Job: turn a pinion's rotation into 150 mm of drawer travel. The part hangs under an aluminium tray, which moves; the pinion stays where it is.

Datum: the tray's underside is z 0, the pinion's mid-plane x 0, and y 0 is the point above the pinion when the drawer is shut. As the drawer opens, that point runs to y 150. The pinion is brass, module 1, 22 teeth, 20°, 6 mm wide, with its axis at z −15.45. The tray has M3 threads at x 8.5, y −15, 85 and 150. A pocket 9 mm deep in its underside runs from y 115 to 153 and from x −66 to 4.

The motor pushes with 18 N. The drive should run quietly and without grease, since plates are loaded just above it. Room: x −10 to 15, y −30 to 165. Temperatures run from 15 to 40 °C. Yearly need: 800.

Acetal runs dry against brass and moulds cleanly, so rack and mounting flange are one moulding. The load is small: 18 N at the tip of a tooth 2.25 mm high and 2.28 mm thick at the root gives about 8 MPa over the pinion's 6 mm.

The back is 3 mm thick. That puts the pitch line at z −4.25, 0.2 mm further from the pinion than a tight mesh. The teeth are also 0.2 mm thinner than standard, so shrinkage doesn't make them bind. They are 8 mm wide, 1 mm more than the pinion on each side. There are 56, which leaves teeth to spare beyond both ends of the travel. Under the tray's pocket the back bridges 38 mm without support. The pinion lifts it there with 18 N × tan 20°, or 6.6 N, which would bend even the 8 mm strip alone by less than 0.2 mm. The teeth overlap by 1.8 mm, so they stay in mesh.

A 9 mm flange beside the teeth takes the screws clear of the pinion. Acetal grows far more than aluminium: about 0.2 mm over 100 mm for 20 K. So only the middle hole is round, and the end holes are slots with 0.5 mm each way.

The model, in CadQuery:

```python
"""Rack. The brief's x 0, y 0 is x 31, y -80 here; z is the same."""

import math
import cadquery as cq

MODULE = 1
BACKLASH = 0.2
RACK_X, RACK_W, RACK_BACK, RACK_FLANGE, RACK_TEETH = 31, 8, 3, 9, 56
RACK_SCREWS = [(RACK_X + (RACK_W + RACK_FLANGE) / 2, y) for y in (-95, 5, 70)]
DRIVE_Y = -80
CLEAR = {3: 3.4, 4: 4.5, 5: 5.5, 6: 6.6}

pitch, root, flank = math.pi * MODULE, -RACK_BACK, math.tan(math.radians(20))
half = (pitch / 2 - BACKLASH) / 2
first, last = RACK_SCREWS[0][1] - 4.5, DRIVE_Y + (RACK_TEETH - 4) * pitch

base, tip = half + 1.25 * MODULE * flank, half - MODULE * flank
profile = [(first, 0), (first, root)]
for k in range(RACK_TEETH):
    y = DRIVE_Y + (k - 4.5) * pitch
    profile += [
        (y - base, root),
        (y - tip, root - 2.25 * MODULE),
        (y + tip, root - 2.25 * MODULE),
        (y + base, root),
    ]
profile += [(last, root), (last, 0)]
teeth = (
    cq.Workplane("YZ")
    .workplane(offset=RACK_X - RACK_W / 2)
    .polyline(profile)
    .close()
    .extrude(RACK_W)
)

flange = (
    cq.Workplane("XY")
    .moveTo(RACK_X + RACK_W / 2, first)
    .rect(RACK_FLANGE, last - first, centered=False)
    .pushPoints(RACK_SCREWS[1:2])
    .circle(CLEAR[3] / 2)
    .pushPoints(RACK_SCREWS[::2])  # the ends are free to shrink and grow
    .slot2D(1 + CLEAR[3], CLEAR[3], 90)
    .extrude(root)
)

result = teeth.union(flange)
```
